A toy drone's rotor is driven at a right angle by a small motor lying below the gear. We need 400,000 of these gears a year. Heights are from the motor's axis, radii from the rotor's, in mm.

The pinion has 9 teeth, module 0.3, a 20° pressure angle and a profile shift of +0.25. It covers radii 4.9 to 8.1. The ratio is 4:1.

The gear sits fast on a 1.48 steel shaft, knurled at that place, between two bushes. Their facing ends are at -3.4 and +3.2, and the gear also locates the shaft lengthwise between them. Above the pinion the housing leaves a radius of 6.4.

Peak torque is 3.1 mN m at 11,000 rpm, with 0.43 N of upward thrust. Expect oil from the bushes and some dust, but no other lubrication.

Four to one on nine teeth gives 36. Acetal runs dry against a small pinion, and at 400,000 a year moulding is the only sensible way to make crown teeth. All of them pull straight out of the core.

The teeth span only radii 5.3 to 6.1. Inside 5.07, four times the pinion's base radius, an involute has no contact at all. Farther out the flanks lean more and more, already 34° at 6.1. At 5.7 mm the peak torque is only 0.54 N, so 0.8 mm of face is enough. Backlash is 0.1 mm.

The disc lies above the pinion, so tooth force and thrust both push the same way, onto the upper bush. A 3.4 mm hub fills the space between the bushes with 0.12 mm of end play, only 0.05 of it below. At 6.1 the 34° flanks use up the backlash after a drop of 0.1 / (2 × tan 34°) = 0.07 mm; with more play than that below, the gear at rest sits on the pinion, and a push down on the rotor goes into the teeth and not the lower bush. So the hub reaches down to -3.35 and meets the bush first, with 0.1 - 2 × 0.05 × tan 34° = 0.03 mm of backlash left. Its 1.44 mm bore presses on the knurl. Four windows leave 1.4 mm spokes and save weight on a fast part.

The part in CadQuery (millimetres):

```python
"""Crown gear. Lies over the pinion, so that thrust and tooth force both seat its hub on the upper bush.

The rotor's axis is Z, and the motor's axis lies at z = 25 (SEAM)."""

import math
import cadquery as cq

RIB_DRAFT = 0.6
SEAM = 25
MODULE, PINION_TEETH, CROWN_TEETH, PRESSURE, SHIFT, ADDENDUM, BACKLASH = 0.3, 9, 36, 20, 0.25, 0.85, 0.1
RATIO = CROWN_TEETH / PINION_TEETH
TEETH_IN, TEETH_OUT, GEAR_FACE, GEAR_THICK, GEAR_HUB = 5.3, 6.1, 26.85, 1, 3.4
BUSH = (1.5, 4, 2)  # ISO 2795
BUSH_ZS = (19.6, 28.2)
END_PLAY = (0.05, 0.07)  # below and above the hub; a drop of 0.07 would wedge the teeth on the pinion
SHAFT_D = 1.48


def tan(degrees):
    return math.tan(math.radians(degrees))


PITCH_R = MODULE * PINION_TEETH / 2
BASE_R = PITCH_R * math.cos(math.radians(PRESSURE))


def half_tooth(r):
    """Half the angle, in radians, that a pinion tooth takes up at radius r."""
    involute = lambda a: math.tan(a) - a
    at_pitch = (math.pi / 2 + 2 * SHIFT * tan(PRESSURE)) / PINION_TEETH
    return at_pitch + involute(math.radians(PRESSURE)) - involute(math.acos(min(BASE_R / r, 1)))


def crown_tooth(r):
    """The section of a crown gear's tooth at radius r: the rack that meshes with the pinion there."""
    rolls = r / RATIO
    slope = math.tan(math.acos(BASE_R / rolls))
    width = 2 * math.pi * r / CROWN_TEETH - 2 * rolls * half_tooth(rolls) - BACKLASH
    half = lambda z: width / 2 + (z - SEAM - rolls) * slope
    tip = SEAM + PITCH_R + MODULE * (SHIFT - ADDENDUM + 0.1)
    return [(-half(tip), tip), (half(tip), tip), (half(GEAR_FACE), GEAR_FACE), (-half(GEAR_FACE), GEAR_FACE)]


HUB_ENDS = (BUSH_ZS[0] + BUSH[2] + END_PLAY[0], BUSH_ZS[1] - END_PLAY[1])

tooth = (
    cq.Workplane("YZ", origin=(TEETH_IN, 0, 0))
    .polyline(crown_tooth(TEETH_IN))
    .close()
    .workplane(offset=TEETH_OUT - TEETH_IN)
    .polyline(crown_tooth(TEETH_OUT))
    .close()
    .loft(ruled=True)
)
teeth = (
    cq.Workplane("XY")
    .polarArray(0, 180 / CROWN_TEETH, 360, CROWN_TEETH)
    .eachpoint(lambda loc: tooth.val().moved(loc))
)

windows = (  # four spokes
    cq.Sketch()
    .circle(TEETH_IN - 0.7)
    .circle(GEAR_HUB / 2 + 0.6, mode="s")
    .rect(2 * TEETH_OUT, 1.4, mode="s")
    .rect(1.4, 2 * TEETH_OUT, mode="s")
    .reset()
    .vertices()
    .fillet(0.4)
    .reset()
)

rim_r = TEETH_OUT + 0.15
hub_r = GEAR_HUB / 2
part = (
    cq.Workplane("XZ")
    .polyline(
        [
            (0, HUB_ENDS[0]),
            (hub_r - (GEAR_FACE - HUB_ENDS[0]) * tan(RIB_DRAFT), HUB_ENDS[0]),
            (hub_r, GEAR_FACE),
            (rim_r, GEAR_FACE),
            (rim_r, GEAR_FACE + GEAR_THICK),
            (hub_r, GEAR_FACE + GEAR_THICK),
            (hub_r, HUB_ENDS[1]),
            (0, HUB_ENDS[1]),
        ]
    )
    .close()
    .revolve(360, (0, 0), (0, 1))
    .union(teeth)
    .cut(cq.Workplane("XY", origin=(0, 0, GEAR_FACE)).placeSketch(windows).extrude(GEAR_THICK))
    .faces(">Z")
    .workplane(origin=(0, 0, HUB_ENDS[1]))
    .cskHole(SHAFT_D - 0.04, SHAFT_D + 0.3, 90)
)

result = part
```
